A 48 V truck's power electronics are assembled on a bench, then fitted as one unit to a steel bulkhead. Design their carrier. Coordinates are (across, height) from truck centre and floor.

- Bulkhead, M8: (±150, 780), (400, 780), (−280, 1,125), (400, 1,125)
- Room: 884 wide, below 1,162
- All units use M5 screws, at these offsets from their centres:
  - inverters (0, 900), (300, 900): ±108, ±60
  - steering controller (−320, 830), converter (−345, 965): 0, ±52
  - battery socket (−350, 1,080): ±24, −33
  - fuse (−230, 1,080): (30, 33), (−30, −33)
  - contactor (−110, 1,080): (−30, 33), (30, −33)
  - fuse box (160, 1,080): ±185, 33
- Cable holders, M5: (−147, 870), (−168, 1,118.5), (−52, 1,118.5)
- The socket's 60 × 32 snout passes rearwards at (−350, 1,110)
- The inverters must shed heat into the carrier
- 100 a year

Heat and bench assembly decide this part. An aluminium plate spreads the inverters' heat sideways and into the bulkhead behind. It also weighs about 7 kg, where steel of the same size would weigh about 20 kg, so one person can lift the bare panel.

I cut it by laser from 5052-H32, 850 × 382 × 8 mm, with 20 mm corners. The width leaves 17 mm at each side of the compartment. The 8 mm thickness gives an M5 screw ten threads, so all 23 small holes are tapped in the plate and its back stays flat against the bulkhead. Five 9 mm holes take the mounting screws.

The opening for the socket's snout is 76 mm wide and runs out through the top edge. A closed window with the same room above the snout would leave a weak strip only about 10 mm high.

The aluminium stays unpainted.

CAD program (build123d, mm):

```python
"""Controller panel."""

import math
from build123d import *

X, Y, Z = Vector(1, 0, 0), Vector(0, 1, 0), Vector(0, 0, 1)
SIDES, HANDS = (1, -1), {"right": 1, "left": -1}
PITCH = {3: 0.5, 4: 0.7, 5: 0.8, 6: 1, 8: 1.25, 10: 1.5, 12: 1.75, 16: 2}
CLEAR = {3: 3.4, 4: 4.5, 5: 5.5, 6: 6.6, 8: 9, 10: 11, 12: 13.5, 16: 17.5}


def grid(u, *rows):
    return [(side * u, v) for v in rows for side in SIDES]


def moved(points, by):
    return [(u + by[0], v + by[1]) for u, v in points]


LIFT = 470  # how far up the forks stand
FLOOR_Z = 50
WALL_T = 20
BAY_FRONT = 420
BAY_REAR = 875
NOSE_WALL, CONSOLE_WALL = BAY_FRONT - WALL_T, BAY_REAR + WALL_T
FLOOR_T = 25
FLOOR_TOP = FLOOR_Z + FLOOR_T
TUNNEL_X = 230
RIB_X = 285
BAY_MIDDLE = (BAY_FRONT + BAY_REAR) / 2
SLAB_X = 232
SLAB_T = 60
PLATE_TOP = 438
SEAT_T = 25  # of the wings beside the drive plate and the three lugs above it
WING_Z = PLATE_TOP - SEAT_T
PANEL_T = 8
STUD_Z = 1080
PANEL_Y = NOSE_WALL - PANEL_T
PANEL_SCREWS = [(-150, 780), (150, 780), (400, 780), (-280, 1125), (400, 1125)]
INVERTERS = [(0, 900), (300, 900)]
INVERTER_HOLES = grid(108, -60, 60)
STEER_UNIT, CONVERTER, SMALL_HOLES = (-320, 830), (-345, 965), [(0, 52), (0, -52)]
SOCKET = (-350, STUD_Z)
SOCKET_HOLES = grid(24, -33)
FUSE = (-230, STUD_Z)
FUSE_HOLES = [(30, 33), (-30, -33)]
CONTACTOR = (-110, STUD_Z)
CONTACTOR_HOLES = [(-30, 33), (30, -33)]
FUSE_BOX = (160, STUD_Z)
FUSE_BOX_HOLES = [(-185, 33), (185, 33)]
HEAD_HALF = 380
HEAD_T = 2
HEAD_INSIDE = HEAD_HALF - HEAD_T
HEAD_WAY_Z = 1517
BOOM_TOP = 1603
BOOM_T = 3
BACK_Y = 1650
BACK_T = 3
CARRIAGE_Z = 330 + LIFT
CARRIAGE_Y = 1884
CHEEK_X = 130
MOUNT_EAR = 13
CLIP_EAR = {5: 11.5, 12: 13.5}
CLIP_PAD_T = 10
HOSE_D = 17
HOSE_CLAMP_SCREWS = grid(13, 0)


def outline(points):
    """A closed outline through (u, v) or (u, v, corner radius)."""
    corners = []
    for before, here, after in zip(points[-1:] + points[:-1], points, points[1:] + points[:1]):
        p = Vector(*here[:2])
        if len(here) < 3 or not here[2]:
            corners.append([p])
            continue
        a, b = (Vector(*before[:2]) - p).normalized(), (Vector(*after[:2]) - p).normalized()
        half = math.acos(a.dot(b)) / 2
        leg = here[2] / math.tan(half)
        corners.append([p + a * leg, p + (a + b).normalized() * (here[2] / math.sin(half) - here[2]), p + b * leg])
    with BuildSketch() as sketch:
        with BuildLine():
            for here, after in zip(corners, corners[1:] + corners[:1]):
                if len(here) == 3:
                    ThreePointArc(*here)
                if (after[0] - here[-1]).length > 1e-5:
                    Line(here[-1], after[0])
        make_face()
    return sketch.sketch


def oblong(u0, u1, v0, v1, r=0):
    return outline([(u0, v0, r), (u1, v0, r), (u1, v1, r), (u0, v1, r)])


def block(x0, x1, y0, y1, z0, z1, r=0, mode=Mode.ADD):
    extrude(Plane.XY.offset(z0) * oblong(x0, x1, y0, y1, r), z1 - z0, mode=mode)


def cut_through(sketch, reach=500):
    extrude(sketch, reach, both=True, mode=Mode.SUBTRACT)


def boss(d, at, way, length, mode=Mode.ADD):
    with Locations(seat(at, way)):
        Cylinder(d / 2, length, align=(Align.CENTER, Align.CENTER, Align.MIN), mode=mode)


def bore(d, at, way, length):
    boss(d, at, way, length, Mode.SUBTRACT)


def holes(d, points):
    with Locations(*points):
        Cylinder(d / 2, 4000, mode=Mode.SUBTRACT)


def drilled(d, at, way, depth):
    """A blind hole that ends in the drill's point."""
    bore(d, at, way, depth)
    with Locations(seat(Vector(at) + way * depth, way)):
        Cone(d / 2, 0, 0.3 * d, align=(Align.CENTER, Align.CENTER, Align.MIN), mode=Mode.SUBTRACT)


def tapped(d, at, way, depth, pitch=None):
    pitch = pitch or PITCH[d]
    bore(d, at, way, depth)
    drilled(round(d - pitch + 0.01, 1), at, way, depth + 3 * pitch)


def seat(at, way):
    return Plane(Vector(at), z_dir=way).location


def across(y):
    """A crosswise plate, drawn in (x, z), that grows from y toward the front."""
    return Plane.XZ.offset(-y).location


def spots(place, points, height=0):
    return [place * Pos(u, v, height) for u, v in points]


TIES = {
    "drive 1": ("Rear bulkhead-1", (-120, CONSOLE_WALL, 380), Y, Z, 26),
    "drive 2": ("Battery floor-1", (-TUNNEL_X, BAY_MIDDLE, FLOOR_TOP), Z, Y, 26),
    "drive 3": ("Front bulkhead-1", (-250, NOSE_WALL, 350), -Y, Z, 26),
    "drive 4": ("Front bulkhead-1", (-170, NOSE_WALL, 650), -Y, Z, 24),
    "drive 5": ("Controller panel-1", (-160, PANEL_Y, 870), -Y, Z, 13.5),
    "drive 6": ("Front bulkhead-1", (130, NOSE_WALL, 720), -Y, X, 12.5),
    "drive 7": ("Left nose weight-3", (-SLAB_X, 200, WING_Z - 2.5 * SLAB_T), X, Y, 6.2),
    "mast 1": ("Rear bulkhead-1", (60, CONSOLE_WALL, 400), Y, Z, 13.5),
    "mast 2": ("Inner arm-1", (RIB_X, 1110, 104), -X, Y, 13.5),
    "mast 3": ("Inner arm-1", (RIB_X, 1470, 104), -X, Y, 12),
    "mast 4": ("Backrest-1", (140, BACK_Y + BACK_T, 480), Y, Z, 6),
    "mast 5": ("Backrest-1", (140, BACK_Y + BACK_T, 820), Y, Z, 6),
    "mast 6": ("Backrest-1", (140, BACK_Y + BACK_T, 1150), Y, Z, 6),
    "mast 9": ("Carriage plate-1", (-200, CARRIAGE_Y, CARRIAGE_Z + 360), -Y, Z, 13),
    **{f"{hand} {k}": tie for n, (hand, side) in enumerate(HANDS.items(), 1) for k, tie in enumerate((
        ("Rear bulkhead-1", (side * 250, CONSOLE_WALL, 400), Y, Z, 12),
        (f"Inner arm-{n}", (side * RIB_X, 1090, 136), X * -side, Y * side, 12),
        (f"Inner arm-{n}", (side * RIB_X, 1290, 136), X * -side, Y * side, 12),
        ("Rear bulkhead-1", (side * 340, CONSOLE_WALL, 790), Y, Z, 14),
        (f"Head end-{n}", (side * HEAD_INSIDE, 835, HEAD_WAY_Z), X * -side, Y, 12)), 1)},
    "console 1": ("Rear bulkhead-1", (0, CONSOLE_WALL, 800), Y, Z, 11),
    "console 2": ("Rear bulkhead-1", (0, CONSOLE_WALL, 1060), Y, Z, 5.5),
    "boom 1": ("Boom top-1", (0, 580, BOOM_TOP - BOOM_T), -Z, Y, 6),
    "boom 2": ("Boom top-1", (25, 420, BOOM_TOP - BOOM_T), -Z, Y, 6),
}
LOOP_CLIPS = {  # the two ends of the mast's hanging loop
    "mast 7": ("Clip pad-1", (45, BACK_Y + BACK_T + CLIP_PAD_T, 1150), Y, Z, 5),
    "mast 8": ("Loop arm-1", (-CHEEK_X - 6, 1675, CARRIAGE_Z + 410), X, Z, 5),
}
RETURN_CLIPS = {f"return {k}": ("Controller panel-1", (x, PANEL_Y, 1132), -Y, X, 12) for k, x in enumerate((-168, -52), 1)}  # they keep the main return behind the copper links
HOSE_CLAMPS = {
    "hose 1": ("Battery floor-1", (TUNNEL_X, BAY_FRONT + 70, FLOOR_TOP), Z, Y, HOSE_D),
    "hose 2": ("Battery floor-1", (TUNNEL_X, BAY_REAR - 70, FLOOR_TOP), Z, Y, HOSE_D),
    "hose 3": ("Rear floor-1", (170, 1130, FLOOR_TOP), Z, (2 * Y - X).normalized(), HOSE_D),
    "hose 4": ("Rear floor-1", (0, 1480, FLOOR_TOP), Z, Y, HOSE_D),
}
STUDDED = ("Inner arm", "Backrest", "Carriage plate", "Head end", "Boom top")  # these carry weld studs, which leave no mark on their far side; the others are tapped


def hold_places(holds):
    return [Plane(at, way.cross(up), up).location for _, at, up, way, _ in holds.values()]


def hold_feet(holds, pattern):
    """The copy and the place on it of each screw or stud of these holds."""
    return [(on, foot) for (on, *_, d), place in zip(holds.values(), hold_places(holds)) for foot in spots(place, pattern(d))]


TIE_FEET = hold_feet(TIES, lambda d: [(MOUNT_EAR, 0)])
FEET = {
    "Tie stud": [(on, foot) for on, foot in TIE_FEET if on.startswith(STUDDED)],
    "Tie screw": [(on, foot) for on, foot in TIE_FEET if not on.startswith(STUDDED)],
    "Clip screw": hold_feet(LOOP_CLIPS | RETURN_CLIPS, lambda d: [(CLIP_EAR[d], 0)]),
    "Hose clamp screw": hold_feet(HOSE_CLAMPS, lambda d: HOSE_CLAMP_SCREWS),
}


def tap_for_holds(copy, place):
    """The tapped holes for the holds on this copy, whose piece stands at place."""
    for name, d, depth in (("Tie screw", 5, 10), ("Clip screw", 5, 10), ("Hose clamp screw", 6, 12)):
        for foot in (Plane(place.inverse() * foot) for on, foot in FEET[name] if on == copy):
            tapped(d, foot.origin, -foot.z_dir, depth)


PANEL_UNITS = [(INVERTERS[0], INVERTER_HOLES), (INVERTERS[1], INVERTER_HOLES), (STEER_UNIT, SMALL_HOLES), (CONVERTER, SMALL_HOLES),
               (SOCKET, SOCKET_HOLES), (FUSE, FUSE_HOLES), (CONTACTOR, CONTACTOR_HOLES), (FUSE_BOX, FUSE_BOX_HOLES)]
UNIT_SCREWS = [hole for centre, pattern in PANEL_UNITS for hole in moved(pattern, centre)]

with BuildPart() as panel:
    block(-425, 425, 760, 1142, 0, PANEL_T, 20)
    cut_through(Pos(*SOCKET) * oblong(-38, 38, 8, 90, 6))
    holes(CLEAR[8], PANEL_SCREWS)
    holes(5, UNIT_SCREWS)
    tap_for_holds("Controller panel-1", across(NOSE_WALL))

result = panel.part
```
